Each leg of a toy robot hangs on this part, which also passes the leg's ±10° swing up to head and arm. Distances run outward from the torso's middle, along the hip axis. It turns in a 12.2 mm bore from 23.3 to 27.4 and in a 9.2 mm hole in a rib from 5 to 6.1. The leg's face lies at 27.6, with a key 9 × 2.2 and 2 high, and two screws of 2.3 mm, 3.5 above and below the axis, that reach 9 mm in. At 19.4 out, a 3.6 mm ball 28.3 above the axis and a 3.6 mm pin 32.5 above it must be driven fore and aft while they slide up and down by up to 1.4 mm. A 70 N sideways pull acts on the foot, 49 below. The yearly need is 200,000.

Bearings 19.8 mm apart turn the sideways pull into 70 × 49 / 19.8 = 173 N at the inner one. The part is moulded in acetal, which runs well in both holes when greased.

The trunnion is 11.9 mm across and the inner stub 9. The stub is cored to 5.8 mm to keep its wall even, and at the end of the core it sees about 29 MPa, under half of acetal's yield. A slot 9.1 × 2.3 takes the leg's key, so the screws needn't carry the turning load; it also cores out the trunnion.

Between the bearings stands a blade 3 mm thick and 9 wide. Its fork, 3.8 mm wide and 13 deep, takes ball and pin in one slot, with a flared mouth that leads them in.

CAD program (CadQuery, mm):

```python
"""Hip lever. Its trunnion runs in the hip plate, and its stub in a rib of the torso 20 further in."""

import math
import cadquery as cq

DRAFT = 0.6  # degrees, on ribs, bosses and bores
GAP = 0.15  # clearance round a fitted piece
LEAD_IN = 0.4
PILOT_D = 1.85
LEG_X = 36
HIP_Z = 75
HIP_FACE = -8.4
TRUNNION_D, HIP_KEY, LEVER_SCREW_Z, HIP_STUB_D, HIP_STUB_CORE, HIP_STUB_RIB = 12, (9, 2.2, 2), 3.5, 9, 5.8, (5, 6.1)
HIP_PLATE_X = 23.3
HIP_LEVER_X, HIP_HUB_D, FORK_WIDTH, FORK_SLOT, FORK_Z = (18, 21), 14, 9, 3.8, (99, 112)


def slope(degrees):
    return math.tan(math.radians(degrees))


def rod(start, end, d, draft=0):
    """A round bar of diameter d at start, which widens toward end by the draft."""
    start = cq.Vector(start)
    way = cq.Vector(end) - start
    if draft:
        bar = cq.Solid.makeCone(d / 2, d / 2 + way.Length * slope(draft), way.Length, start, way)
    else:
        bar = cq.Solid.makeCylinder(d / 2, way.Length, start, way)
    return cq.Workplane(obj=bar)


def screw_pilot(at, way, pilot):
    """The pilot hole of a screw, which runs along way from at, with a lead-in."""
    at, way = cq.Vector(at), cq.Vector(way)
    hole = rod(at - way, at + way * pilot, PILOT_D, -DRAFT)
    return hole.union(rod(at + way * 0.4, at - way * 0.1, PILOT_D - 0.2, 45))


def hip_stub_core():
    return rod((HIP_STUB_RIB[0] - 1, 0, 0), (HIP_LEVER_X[0] - 1.2, 0, 0), HIP_STUB_CORE, -DRAFT)


def hip_lever_holes():
    """The slot for the leg's key, which also cores out the trunnion, and the pilots of the leg's two screws."""
    back, seat = HIP_LEVER_X[0], LEG_X + HIP_FACE
    slot = (
        cq.Workplane(cq.Plane(origin=(seat, 0, 0), xDir=(0, 1, 0), normal=(-1, 0, 0)))
        .slot2D(HIP_KEY[0] + 0.1, HIP_KEY[1] + 0.1)
        .extrude(seat - back - 0.6, taper=DRAFT)
    )
    pilots = [screw_pilot((seat, 0, s * LEVER_SCREW_Z), (-1, 0, 0), seat - back) for s in (1, -1)]
    return [slot, *pilots]


(back, face), seat, end = HIP_LEVER_X, LEG_X + HIP_FACE, HIP_STUB_RIB[0] - 1
low, high = (z - HIP_Z for z in FORK_Z)
plane = cq.Workplane("YZ", origin=(back, 0, 0))

fork = (
    plane.center(0, high / 2)
    .rect(FORK_WIDTH, high)
    .extrude(face - back)
    .edges("|X")
    .fillet(1)
)
lever = (
    plane.circle(HIP_HUB_D / 2)
    .extrude(face - back)
    .union(fork)
    .cut(plane.center(0, high).slot2D(2 * (high - low), FORK_SLOT, 90).extrude(face - back))
    .cut(plane.center(0, high).polygon(4, FORK_SLOT + 1.6).extrude(face - back))  # leads ball and pin in
    .union(rod((face, 0, 0), (HIP_PLATE_X - GAP, 0, 0), HIP_HUB_D - 0.2))
    .union(rod((seat, 0, 0), (face, 0, 0), TRUNNION_D - 0.08, DRAFT))
    .union(rod((end, 0, 0), (back, 0, 0), HIP_STUB_D - 0.04, DRAFT))
    .faces("<X or >X")
    .edges()
    .chamfer(LEAD_IN)
    .cut(hip_stub_core())
)
for hole in hip_lever_holes():
    lever = lever.cut(hole)

result = lever
```
